- The closing cone of a valve for reactive vapour, metal to metal.
- Datum: edge of the 4 mm orifice, outward positive, valve shut.
- Seat: 316L, 45° half-angle, from 4 to 6.2 across.
- Stem: 4.5 diameter, ground, its end at +1.8. The tip is fixed to it after the stem has passed through a 6 mm bore.
- A ring above has an 8.6 hollow with its ceiling at +6.3; the tip lifts 1.5.
- 700 N must shut it; it sees up to 2,040 N.
- Works in vacuum, so no gas may be trapped. Use to 150 °C, bake at 200 °C.
- 20,000 closings.
- 200 a year.

The tip should keep its shape and let the softer seat bed to it. It is 17-4PH, turned, hardened and then ground.

Its cone is 44°, one degree sharper than the seat. Contact starts as a line at the orifice's edge, where a light hand gives the highest pressure. Under a hard hand the seat yields and the line widens to a band, but not to the full seat: at 316L's yield of 170 MPa, 2,040 N is carried by 12 mm² of the seat's 17.6 mm², both seen along the axis, so the band ends by 5.6 across. The 3.2 nose enters the orifice, and the 7 mm body covers the 6.2 seat.

A 2.5 deep socket is pressed on the stem, 0.02 mm tight at most, so no weld is made on the hardened piece. Both faces of that fit are ground, since a turned one could leave it loose. A 1 mm side hole at the socket's floor lets trapped gas out.

At 4.7 long, the open tip stays 0.5 mm under the ring's ceiling.

The model, in CadQuery:

```python
"""Stem tip, outward up. z = 0 is the nose's face, at -0.41 from the orifice's edge with the valve shut."""

from math import radians, tan
import cadquery as cq

EDGE = 0.3
TIP_D, TIP_L, NOSE_D, TIP_CONE = 7, 4.7, 3.2, 44  # a degree sharper than the seat: it seals at the orifice's edge
TIP_SOCKET, TIP_PRESS, VENT_D = 2.5, 0.02, 1  # the socket is ground to H6 and the stem's end to h6
STEM_D = 4.5
CONE_L = (TIP_D - NOSE_D) / 2 / tan(radians(TIP_CONE))
VENT_Z = TIP_L - TIP_SOCKET + VENT_D / 2


def turned(*outline):
    """A solid of revolution about z, from (diameter, z) corners."""
    return (
        cq.Workplane("XZ")
        .polyline([(d / 2, z) for d, z in outline])
        .close()
        .revolve(360, (0, 0), (0, 1))
    )


tip = (
    turned((0, 0), (NOSE_D, 0), (TIP_D, CONE_L), (TIP_D, TIP_L), (0, TIP_L))
    .edges(">Z")
    .chamfer(EDGE)
    .faces(">Z")
    .workplane(origin=(0, 0, TIP_L))
    .hole(STEM_D - TIP_PRESS, TIP_SOCKET)
)
vent = cq.Workplane("YZ").center(0, VENT_Z).circle(VENT_D / 2).extrude(TIP_D)  # vents the socket
tip = tip.cut(vent)

result = tip
```
